This part closes the front of a 26 N m servo motor, bolts it to the customer's machine and carries the front bearing. Stations run rearward from the mounting face; x and y from the shaft's axis.

- Machine: 142 mm square face; pilot 130 j6, 3.5 mm high; four 12.5 mm holes on a 165 mm circle, on the diagonals. Screw heads stay below the face.
- Housing: starts at 16 mm, with a 136 mm bore 7 mm deep; M6 threads at (±64, ±36) and (±36, ±64); 3 mm pin at (26, -66.8). The joint keeps out water jets.
- Bearing 30 x 62 x 16 mm from 11 mm; lip seal 30 x 40 x 7 mm from 2 mm.
- Brake: 62 mm spigot, flange seated at 30 mm; six M4 screws at 54 mm radius, from 30 degrees; 3 mm pin at 0 degrees.
- Loads: 1,180 N across the bearing, 95 N m through the flange, about 100 °C.
- 5,000 a year.

At 5,000 a year a die pays, so the shield is die-cast in A380 and turned only where it meets something, with about 0.6 mm left for the cut. The die parts behind the ears, 12 mm from the mounting face.

The M6 heads are 6 mm high and lie in notches 6.8 mm deep, open to the sides. They end 0.8 mm below the face and have 9.2 mm of metal under them.

A hub with a wall of about 5 mm holds the bearing against a shoulder with a bore of about 54 mm. The 62 mm seat runs on past the bearing to 30 mm, so the same bore centres the brake. Six ribs about 3 mm thick tie the hub to the rim and carry the bosses for the brake's screws.

Rim and ears would be thick lumps that cast porous, so cores from behind thin them to 4 mm at the face. The spigot's groove leaves 1.6 mm for a 2 mm O-ring, a squeeze of a fifth.

The part in FreeCAD (millimetres):

```python
"""Front shield."""

import math
import FreeCAD as App
import Part
from FreeCAD import Vector

FRAME = 142
HALF = FRAME / 2
FLAT = 41.5                      # half the width of each flat side
RELIEF = HALF * math.sqrt(2) - FLAT    # where a corner's 45 degree floor meets its walls
RELIEF_R, EDGE_R = 16, 1.5
TIE = (64, 36)                   # one of the eight screws that hold each shield
STOCK = 0.6                      # left on the die castings for machining
DRAFT, CORE_DRAFT = 1, 2.5
LEAD = 0.5                       # lead-in chamfers
PLAY = 0.1                       # off the diameter of a spigot
EAR_T, FRONT_T, EAR_R = 12, 16, 11
BOLT_CIRCLE, BOLT_D = 165, 12.5
PILOT_D, PILOT_BORE, PILOT_H, DISH_Z = 130, 122, 3.5, 2
NOTCH_W, NOTCH_DEPTH, NOTCH_R = 11, 6.8, 1.5
SPIGOT_D, SPIGOT_L, POCKET_D = 136, 6.5, 129
GROOVE_DEPTH = 1.6
GROOVE_W = 2.7
GROOVE_AT = 1.5
WEB_T, RIB_T, HUB_WALL = 3.5, 3, 5
CORE_PIN, CORE_PIN_D, CORE_FLOOR = (66.8, 23), 4, 4        # cores that thin the rims
EAR_POCKET = [(71.4, 6, 4), (73, 12, 4), (78, 16.2, 1.5), (81, 12.5, 1.5), (74.2, 4, 4)]    # along and across the diagonal
SEAL_D = 40
SEAL_W = 7
SEAL_STOP_D, FRONT_SHOULDER_D = 37.5, 54
FRONT_BEARING, FRONT_BEARING_Z = (30, 62, 16), 11    # 6206: bore, outside, width
FRONT_SEAT_D, FRONT_HUB_Z = FRONT_BEARING[1], 30    # J7; it runs on past the bearing to centre the brake
PIN_D = 3
PIN_DEPTH = 4.5
PIN_HOLE = 3.3
SHIELD_PIN, CORE_BY_PIN = (26, -66.8), (20.5, -67.3)    # the shields' pin, and the slim core beside it
BRAKE_SCREW_R, BRAKE_TAP = 54, (4, 11.5, 14)
CLEARANCE = {3: 3.4, 4: 4.5, 5: 5.5, 6: 6.6}    # ISO 273
PITCH = {3: 0.5, 4: 0.7, 5: 0.8, 6: 1.0, 8: 1.25}


def polar(r, angle):
    return r * math.cos(math.radians(angle)), r * math.sin(math.radians(angle))


def turned(point, angle):
    """A corner (x, y[, radius]) turned about the origin."""
    c, s = polar(1, angle)
    return (point[0] * c - point[1] * s, point[0] * s + point[1] * c, *point[2:])


def fourfold(eighth):
    """All corners of an outline with a square's symmetry, from those between 0 and 45 degrees."""
    quarter = eighth + [(p[1], p[0], *p[2:]) for p in reversed(eighth)]
    return [turned(p, a) for a in range(0, 360, 90) for p in quarter]


def oblong(width, height, radius):
    return [(x * width / 2, y * height / 2, radius) for x, y in ((1, -1), (1, 1), (-1, 1), (-1, -1))]


def lean(height, angle):
    return height * math.tan(math.radians(angle))


def anticlockwise(corners):
    return corners if sum(a[0] * b[1] - b[0] * a[1] for a, b in zip(corners, corners[1:] + corners[:1])) > 0 else corners[::-1]


def inset(corners, by):
    """An anticlockwise outline moved inward; its radii keep their centres."""
    moved = []
    for a, p, b in zip(corners[-1:] + corners, corners, corners[1:] + corners[:1]):
        m, n = (Vector(s[1] - e[1], e[0] - s[0], 0).normalize() for s, e in ((a, p), (p, b)))
        spot = Vector(p[0], p[1], 0) + (m + n) * (by / (1 + m.dot(n)))
        moved.append((spot.x, spot.y, *[r - by * math.copysign(1, m.cross(n).z) for r in p[2:]]))
    return moved


def shape(corners, z=0):
    """A wire through corners (x, y) or (x, y, radius)."""
    bends = []
    for a, p, b in zip(corners[-1:] + corners, corners, corners[1:] + corners[:1]):
        corner = Vector(p[0], p[1], z)
        if len(p) == 2:
            bends.append((corner,))
            continue
        back = Vector(a[0] - p[0], a[1] - p[1], 0).normalize()
        ahead = Vector(b[0] - p[0], b[1] - p[1], 0).normalize()
        half, radius = back.getAngle(ahead) / 2, p[2]
        reach = radius / math.tan(half)
        middle = corner + (back + ahead).normalize() * (radius / math.sin(half) - radius)
        bends.append((corner + back * reach, middle, corner + ahead * reach))
    edges = []
    for bend, following in zip(bends, bends[1:] + bends[:1]):
        edges.append(Part.LineSegment(bend[-1], following[0]).toShape())
        if len(following) > 1:
            edges.append(Part.Arc(*following).toShape())
    return Part.Wire(edges)


def drafted(corners, z, height, angle):
    """A solid from an outline at z to the same one height further on, narrowed by its draft."""
    corners = anticlockwise(corners)
    return Part.makeLoft([shape(corners, z), shape(inset(corners, lean(abs(height), angle)), z + height)], True, True)


def revolved(corners):
    """A half section through corners (r, z[, radius]), revolved about Z."""
    face = Part.Face(shape(corners).rotated(Vector(0, 0, 0), Vector(1, 0, 0), 90))
    return face.revolve(Vector(0, 0, 0), Vector(0, 0, 1), 360)


def pins(places, d, z, height, angle):
    """Round bosses or cores that start at z, narrowed by their draft."""
    way = Vector(0, 0, math.copysign(1, height))
    return [Part.makeCone(d / 2, d / 2 - lean(abs(height), angle), abs(height), Vector(x, y, z), way) for x, y in places]


def tapped_hole(tap):
    """A blind tapped hole that enters at z = 0 and runs down, with its drill's point."""
    size, thread, depth = tap
    core = (size - PITCH[size]) / 2
    return revolved([(0, 0), (size / 2, 0), (size / 2, -thread), (core, -thread), (core, -depth),
                     (0, -depth - lean(core, 20))])


def pin_hole(d):
    """A blind hole for a spring pin that enters at z = 0 and runs down, with its drill's point."""
    return revolved([(0, 0), (d / 2, 0), (d / 2, -PIN_DEPTH), (0, -PIN_DEPTH - lean(d / 2, 20))])


def spigot(d, z, length, way):
    """Corners of a spigot with an O-ring groove and a lead-in, from its root at z."""
    r, floor = (d - PLAY) / 2, d / 2 - GROOVE_DEPTH
    along = [(r, 0), (r, GROOVE_AT), (floor, GROOVE_AT), (floor, GROOVE_AT + GROOVE_W), (r, GROOVE_AT + GROOVE_W),
             (r, length - LEAD), (r - LEAD, length)]
    return [(x, z + way * t) for x, t in along]


BODY = fourfold([(HALF, FLAT, EDGE_R), (RELIEF, FLAT, RELIEF_R)])
TIES = fourfold([TIE])
BOLTS = [polar(BOLT_CIRCLE / 2, a) for a in range(45, 360, 90)]
BRAKE_SCREWS = [polar(BRAKE_SCREW_R, a) for a in range(30, 360, 60)]
BRAKE_PIN = (BRAKE_SCREW_R, 0)
RIM_CORES = [p for p in fourfold([CORE_PIN]) if math.dist(p, SHIELD_PIN) > 2 * CORE_PIN_D]
OUTSIDE = FRAME                  # a radius beyond every corner


def front_casting():
    """The front shield as it leaves the die, which parts behind the ears."""
    web, hub, end = DISH_Z + WEB_T, FRONT_BEARING[1] / 2, FRONT_T + SPIGOT_L + STOCK
    top, joint, ledge, shoulder = FRONT_HUB_Z + STOCK, FRONT_T + STOCK, FRONT_BEARING_Z - STOCK, FRONT_BEARING_Z + STOCK / 2
    part = drafted(oblong(FRAME, FRAME, EAR_R), EAR_T, -EAR_T - STOCK, DRAFT)
    part = part.fuse(drafted(BODY, EAR_T, FRONT_T - EAR_T + STOCK, DRAFT)).removeSplitter()

    # Pilot and spigot; the dish in front and the pocket behind
    pilot, spigot_r = PILOT_D / 2 + STOCK, SPIGOT_D / 2 + STOCK
    part = part.fuse(revolved([(0, -PILOT_H - STOCK), (pilot - 0.2, -PILOT_H - STOCK), (pilot, 0), (spigot_r, FRONT_T),
                               (spigot_r - 0.2, end), (0, end)])).removeSplitter()
    dish = revolved([(0, -5), (PILOT_BORE / 2 + 0.3, -5), (PILOT_BORE / 2 - 1, DISH_Z, 2), (0, DISH_Z)])
    pocket = revolved([(0, web), (POCKET_D / 2 - lean(end - web, 1.5), web, 0.8), (POCKET_D / 2, end), (0, end)])
    part = part.cut(dish).cut(pocket)

    # Bearing hub, and the ribs that carry the bosses of the brake's screws and pin
    part = part.fuse(revolved([(0, web), (hub + HUB_WALL + 2, web), (hub + HUB_WALL + 0.5, web + 1.5),
                               (hub + HUB_WALL - 0.3, top), (0, top)])).removeSplitter()
    ribs = []
    for start, angle in [(hub + 2, a) for a in range(30, 360, 60)] + [(BRAKE_SCREW_R, 0)]:
        stop, side = POCKET_D / 2 + 2, (RIB_T + 0.6) / 2
        rib = [turned(p, angle) for p in ((start, -side), (stop, -side), (stop, side), (start, side))]
        ribs.append(drafted(rib, web, FRONT_T + 4 - web, 1.5))
    part = part.fuse(ribs).removeSplitter()
    bosses = pins(BRAKE_SCREWS, 9.7, web, top - web, 1.5) + pins([BRAKE_PIN], 7.5, web, top - web, 1.5)
    part = part.fuse(bosses).removeSplitter()

    # Cored: the bores, the leads of the brake's holes, the bolt and screw holes, and the heavy places of rim and ears
    part = part.cut(revolved([(0, DISH_Z), (SEAL_STOP_D / 2 - 0.3, DISH_Z), (SEAL_STOP_D / 2 - 0.7, ledge),
                              (FRONT_SHOULDER_D / 2, ledge), (FRONT_SHOULDER_D / 2 + 0.3, shoulder),
                              (hub - 1, shoulder, 0.8), (hub - 0.4, top), (0, top)]))
    part = part.cut(pins(BRAKE_SCREWS, 2.8, top, -7, CORE_DRAFT))
    part = part.cut(pins(BOLTS, BOLT_D - 0.6, -STOCK, EAR_T + STOCK, CORE_DRAFT))
    part = part.cut(pins(TIES, CLEARANCE[6] - 0.6, joint, NOTCH_DEPTH - joint, CORE_DRAFT))
    part = part.cut(pins(RIM_CORES, CORE_PIN_D, joint, CORE_FLOOR - joint, CORE_DRAFT))
    part = part.cut(pins([SHIELD_PIN, CORE_BY_PIN], PIN_HOLE - 0.2, joint, CORE_FLOOR - joint, 1.5))
    pockets = []
    for angle in range(45, 360, 90):
        pocket = [turned(p, angle) for p in EAR_POCKET + [(u, -v, r) for u, v, r in reversed(EAR_POCKET)]]
        pockets.append(drafted(pocket, EAR_T, CORE_FLOOR - EAR_T, 3))
    part = part.cut(pockets)

    # Notches for the eight screw heads, open to the sides
    w, x, y = NOTCH_W / 2, *TIE
    notch = [(x - w, y - w, w - 0.1), (HALF + 0.2, y - w, NOTCH_R), (HALF + 0.2, y - 2 * w), (HALF + 5, y - 2 * w),
             (HALF + 5, y + 2 * w), (HALF + 0.2, y + 2 * w), (HALF + 0.2, y + w, NOTCH_R), (x - w, y + w, w - 0.1)]
    notches = []
    for angle in range(0, 360, 90):
        for side in (1, -1):
            corners = [turned((p[0], side * p[1], *p[2:]), angle) for p in notch]
            notches.append(drafted(corners, -STOCK, NOTCH_DEPTH + STOCK, 1.5))
    return part.cut(notches).removeSplitter()


FRONT_FACE = [(PILOT_D / 2 - LEAD, -PILOT_H), (PILOT_D / 2, -PILOT_H + LEAD), (PILOT_D / 2, 0)]
FRONT_SPIGOT = spigot(SPIGOT_D, FRONT_T, SPIGOT_L, 1)
SEAL_SEAT = [(SEAL_D / 2 + LEAD, DISH_Z), (SEAL_D / 2, DISH_Z + LEAD), (SEAL_D / 2, DISH_Z + SEAL_W),
             (SEAL_STOP_D / 2, DISH_Z + SEAL_W)]
FRONT_SEAT = [(FRONT_SEAT_D / 2 + LEAD, FRONT_HUB_Z), (FRONT_SEAT_D / 2, FRONT_HUB_Z - LEAD),
              (FRONT_SEAT_D / 2, FRONT_BEARING_Z), (FRONT_SHOULDER_D / 2, FRONT_BEARING_Z),
              (FRONT_SHOULDER_D / 2, FRONT_BEARING_Z - LEAD), (SEAL_STOP_D / 2, FRONT_BEARING_Z - LEAD)]

inner, end = POCKET_D / 2 - 1.5, FRONT_T + SPIGOT_L
part = front_casting()
part = part.cut(revolved([(0, -9), (0, -PILOT_H), *FRONT_FACE, (OUTSIDE, 0), (OUTSIDE, -9)]))
part = part.cut(revolved([(OUTSIDE, FRONT_T), *FRONT_SPIGOT, (inner, end), (inner, FRONT_HUB_Z), *FRONT_SEAT, *SEAL_SEAT[::-1],
                          (0, DISH_Z), (0, 40), (OUTSIDE, 40)]))
holes = [Part.makeCylinder(BOLT_D / 2, 50, Vector(x, y, -10)) for x, y in BOLTS]
holes += [Part.makeCylinder(CLEARANCE[6] / 2, 50, Vector(x, y, -10)) for x, y in TIES]
holes += [tapped_hole(BRAKE_TAP).translated(Vector(x, y, FRONT_HUB_Z)) for x, y in BRAKE_SCREWS]
for place, z, d in ((BRAKE_PIN, FRONT_HUB_Z, PIN_D), (SHIELD_PIN, FRONT_T, PIN_HOLE)):
    holes.append(pin_hole(d).translated(Vector(*place, z)))

result = part.cut(holes).removeSplitter()
Part.show(result)
```
